This part pushes the used tip off a pipette and pulls off by hand for cleaning. Datum: the handle's foot on the pipette's axis, up positive.

- The tip's collar, 8.4 to 8.8 mm across, has its top at −85.5 mm. Start 2 mm above it; travel is 8 mm down.
- Inside stands the tip cone: 7.6 mm across at −83.5, 8.8 at −23, 12.6 at −9.7 and 14.5 from −4.5 to 5 mm. There a 24 mm ring closes the space.
- The pusher comes down at x = 13.6 to 16.6 mm, 9.4 mm wide, ending at 8 mm. Below that is a split tongue, x = 13.6 to 15.6 and 5.2 mm wide, reaching 0.1 mm. Its side barbs, 0.45 mm each, have their upper edge at 2.6 mm.
- The handle's slot for both ends at x = 17.4, where it is 10.8 mm wide.

Push: up to 30 N. It meets ethanol and a 121 °C autoclave. Annual quantity 30,000.

The push arrives about 15 mm off-axis and must leave as an even ring on the tip. So a long tube round the cone carries a short side arm with a socket.

The tube's end has a 7.9 mm bore, 0.25 mm a side under the smallest collar, and is 10.7 mm across outside. The tube widens with the cone to 18.2 mm at the top; its wall is about 1.25 mm.

Two webs, 1.6 mm thick and 4.8 mm high, stiffen the arm. Where they meet the tube, 30 N has a lever of about 7 mm: 210 N·mm over 12.3 mm³ is 17 MPa, even without the arm's plate. Polypropylene bears that, and also the autoclave.

The pusher bears on the socket's top at 8 mm. A ledge at 2.6 mm holds the barbs until the sleeve is pulled. At full travel the socket just leaves the handle, so its top 1.5 mm tapers at 20° to find the way back. It is injection moulded, with a pin for the ledges.

The model, in FreeCAD:

```python
"""Ejector sleeve."""

import math

import FreeCAD as App
import Part
from FreeCAD import Vector

FOOT = 94.5  # the handle's foot above the cone's end
DRAFT = 0.5
PLAY = 0.2
WEB_Z = 5
SLEEVE_END_Z, SLEEVE_KNEE_Z, SLEEVE_D, SLEEVE_ARM_X, SLEEVE_ARM_T = 11 - FOOT, 71.5 - FOOT, (10.7, 11.8, 18.2), 16.5, 1.3
SLEEVE_ARM_Z = -0.3  # clear of the foot, so that the pusher's catch takes the return
SLEEVE_WALL = 1.25
SLEEVE_BORE = 7.9
BLADE_X, BLADE_W, SOCKET_H, LEDGE_Z, TONGUE, BARB = (13.6, 16.6), 9.4, 8, 2.6, (2, 5.2), 0.45
LEAD_H, LEAD_ANGLE = 1.5, 20  # leads the sleeve's socket back into the handle and past the cone's thread


def outline(points):
    """A face through the points, on XZ (radius, height) of a round piece."""
    return Part.Face(Part.makePolygon([Vector(r, 0, z) for r, z in [*points, points[0]]]))


def both_sides(points):
    """The points and their mirror images across the first axis."""
    return [*((u, -v) for u, v in points), *points[::-1]]


def rectangle(centre, length, width):
    """A closed wire around the centre, parallel to XY."""
    u, v = length / 2, width / 2
    corners = [(-u, -v), (u, -v), (u, v), (-u, v), (-u, -v)]
    return Part.makePolygon([centre + Vector(a, b, 0) for a, b in corners])


def drafted_block(centre, length, width, height, draft):
    """A block from the centre of its base, narrowing by the draft angle towards its other end."""
    inset = 2 * abs(height) * math.tan(math.radians(draft))
    base = rectangle(centre, length, width)
    tip = rectangle(centre + Vector(0, 0, height), length - inset, width - inset)
    return Part.makeLoft([base, tip], True, True)


end, knee, top = (d / 2 for d in SLEEVE_D)
collar, x, under = WEB_Z - 0.5, BLADE_X[0] + TONGUE[0] / 2, SLEEVE_ARM_Z - SLEEVE_ARM_T
tube = [(end, SLEEVE_END_Z), (knee, SLEEVE_KNEE_Z), (top, under)]
bore = [(SLEEVE_BORE / 2, SLEEVE_END_Z), *((r - SLEEVE_WALL, z) for r, z in tube[1:])]  # tip 1000: under its collar's 8.6

arm_points = both_sides([(0.8, top - 0.05), (SLEEVE_ARM_X, 7.5)])
arm_wire = Part.makePolygon([Vector(u, v, under) for u, v in [*arm_points, arm_points[0]]])
arm = Part.Face(arm_wire).extrude(Vector(0, 0, SLEEVE_ARM_T))

# socket for the pusher, and its two webs
socket_l, socket_w = TONGUE[0] + 2.6, BLADE_W + 0.8
socket_top = SOCKET_H - LEAD_H
socket = drafted_block(Vector(x, 0, SLEEVE_ARM_Z), socket_l, socket_w, socket_top - SLEEVE_ARM_Z, DRAFT)
inset = 2 * (socket_top - SLEEVE_ARM_Z) * math.tan(math.radians(DRAFT))
lead = drafted_block(Vector(x, 0, socket_top), socket_l - inset, socket_w - inset, LEAD_H, LEAD_ANGLE)
webs = [
    drafted_block(Vector(top + 1, y, SLEEVE_ARM_Z), 6, 1.6, collar - SLEEVE_ARM_Z, DRAFT)
    for y in (-(BLADE_W - 1.2) / 2, (BLADE_W - 1.2) / 2)
]

body = outline([(0, SLEEVE_END_Z), *tube, (top, SLEEVE_ARM_Z), (top - 0.05, collar), (0, collar)])
body = body.revolve(Vector(0, 0, 0), Vector(0, 0, 1), 360)
hollow = outline([(0, SLEEVE_END_Z), *bore, (top - SLEEVE_WALL + 0.1, collar), (0, collar)])
hollow = hollow.revolve(Vector(0, 0, 0), Vector(0, 0, 1), 360)

sleeve = body.multiFuse([arm, socket, lead, *webs]).removeSplitter()
sleeve = sleeve.cut(hollow)
for wider, depth in ((0.1, SOCKET_H), (2 * BARB + 0.5, under - LEDGE_Z)):  # the step between them takes the barbs
    sleeve = sleeve.cut(drafted_block(Vector(x, 0, LEDGE_Z), TONGUE[0] + PLAY, TONGUE[1] + wider, depth, -DRAFT))

result = sleeve.removeSplitter()
Part.show(result)
```
